A hand lever on a cart's push handle lowers the deck through a Bowden cable. This bracket carries the lever and the end of the cable's sheath. All positions are from the lever's pivot.
- The handle is an upright 28 mm steel tube, its nearest surface 16 mm to one side.
- The lever is 4 mm thick and turns on a 5 mm rivet, 0.5 mm off the bracket's face, through 20 degrees. Its heel meets the tube at each end of that swing.
- The sheath ends in an M6 threaded adjuster, parallel to the tube. Its axis is 14 mm out on the side away from the tube and 10 mm off the bracket's face, on the lever's side. Its seat is 46 mm below the pivot.
- The cable pulls with up to 100 N.
- It is seen and touched all day. 300 a year.

The lever's face and the adjuster's seat lie at right angles to each other, so one piece of sheet with one fold serves both. It is laser-cut from 2 mm S235. The plate has a 5.2 mm hole for the rivet and a straight edge 72 mm long, 16 mm from the pivot, which is welded along the tube. The bead lies on the face away from the lever, since on the other face it would keep the lever's heel off the tube and cut its swing short.

At the bottom a tab 16 mm wide folds toward the lever's side. Its underside is 46 mm below the pivot, and its 6.6 mm hole lets the adjuster through for a nut on each face. The cable's 100 N at 10 mm bends the tab by 1 N m, about 94 MPa, so 2 mm sheet is enough without a gusset.

The two outer corners of the plate are rounded by 3 and 6 mm for the hand. The tab's two free corners stick out 18 mm on the lever's side, where square ones could scratch a hand, so they are rounded by 3 mm too. The bracket is chromed with the handle once welded on, which avoids a painted patch beside the weld.

The part in CadQuery (millimetres):

```python
"""Lever bracket. About the lever's pivot, on the face toward the lever. Y points up, the tube lies on -X and the lever on -Z; the tab below carries the cable's adjuster."""

import math

import cadquery as cq

LEVER_OFF = 16
LEVER_BRACKET_T = 2
LEVER_CABLE = 14
LEVER_STOP_Z = -46
ADJUSTER_OFF = 10
CLEAR = {3: 3.4, 4: 4.5, 5: 5.5, 6: 6.6, 8: 9, 10: 11}


def flange(start, length, t, r, high):
    """A square bend along X from start, which lies on the sheet's inner face; high is measured outside."""
    c = math.sqrt(0.5)
    return (
        cq.Workplane("YZ", origin=start)
        .moveTo(-r - t, -r)
        .lineTo(-r - t, t - high)
        .lineTo(-r, t - high)
        .lineTo(-r, -r)
        .threePointArc((-r * c, -r + r * c), (0, 0))
        .lineTo(0, t)
        .threePointArc((-(r + t) * c, -r + (r + t) * c), (-r - t, -r))
        .close()
        .extrude(length)
    )


foot = LEVER_STOP_Z + LEVER_BRACKET_T + 2
bracket = (
    cq.Workplane("XY")
    .polyline([(-LEVER_OFF, foot), (22, foot), (22, -14), (-2, 30), (-LEVER_OFF, 30)])
    .close()
    .extrude(LEVER_BRACKET_T)
    .edges(cq.selectors.NearestToPointSelector((22, -14, LEVER_BRACKET_T / 2)))
    .fillet(6)
    .edges(cq.selectors.NearestToPointSelector((-2, 30, LEVER_BRACKET_T / 2)))
    .fillet(3)
)
bracket = bracket.union(flange((6, foot, 0), 16, LEVER_BRACKET_T, 2, 20))
bracket = bracket.edges("|Y").edges("<Z").fillet(3)  # the tab's free corners, for the hand
bracket = bracket.cut(cq.Workplane("XY").circle(5.2 / 2).extrude(LEVER_BRACKET_T))
bracket = bracket.cut(
    cq.Workplane("XZ", origin=(LEVER_CABLE, foot, -ADJUSTER_OFF)).circle(CLEAR[6] / 2).extrude(10)
)

result = bracket
```
